- Where: inside a hollow steel drum wheel, 370 mm wide, that may be part filled with water as ballast. Distances run from the drum's inner face along its axis.
- Job: keep the water away from the axle end, and carry the drum's outer end plate on the hub.
- Hub: a steel ring of 90 mm outside diameter; its end face lies at 128 mm. The outer end plate's outside face lies at 370 mm.
- A 70 mm washer and an M20 bolt must pass through from outside to reach the axle end.
- A hand hole in the end plate comes within 95 mm of the axis.
- Load: up to 7 kN across the axis at the end plate, turning with the wheel. The vehicle weighs 2,300 kg and stands on eight drums.
- Needed: 4 a year.

The washer sets the inside and the hub sets the outside. An 80 × 4 mm tube has a 72 mm bore, which passes the 70 mm washer. It also leaves 4 mm of flat hub face, inside the hub's chamfer, for a watertight fillet. S235 tube welds readily to hub and end plate, and sawing it square is all the work.

At 242 mm long it runs from the hub's end face to flush with the outside of the end plate, so the outer weld can be made and inspected from outside. It stays well inside the hand hole.

If the tube alone carried 7 kN at its outer end, the moment at the hub would be 1.7 kN m. Its modulus is 17,300 mm³, so the stress is 98 MPa. The shell and the inner end plate take only about a tenth of that, as the plate is 10 mm thick and tilts easily, so the tube is reckoned to carry it all. S235 yields at 235 MPa, which covers a single blow.

The stress reverses at each turn, and a one-sided fillet on a thin tube stands a range of about 40 MPa for two million turns. On level ground a drum bears 2.8 kN, half of it at the end plate: a range of 39 MPa, which the hub weld stands. At 7 kN the range is 196 MPa, and the weld would last only some 17,000 turns. On rough ground, look it over for cracks through the hand hole every 5,000 turns, about 8 km.

The model, in CadQuery:

```python
"""Core tube. Its hub end lies on z = 0, 128 mm from the drum's inner face; z runs outward."""

import cadquery as cq

DRUM_W = 370
HUB_L = 130
HUB_PROUD = 2
CORE_D, CORE_WALL = 80, 4
CORE_L = DRUM_W + HUB_PROUD - HUB_L

result = (
    cq.Workplane("XY")
    .circle(CORE_D / 2)
    .circle(CORE_D / 2 - CORE_WALL)
    .extrude(CORE_L)
)
```
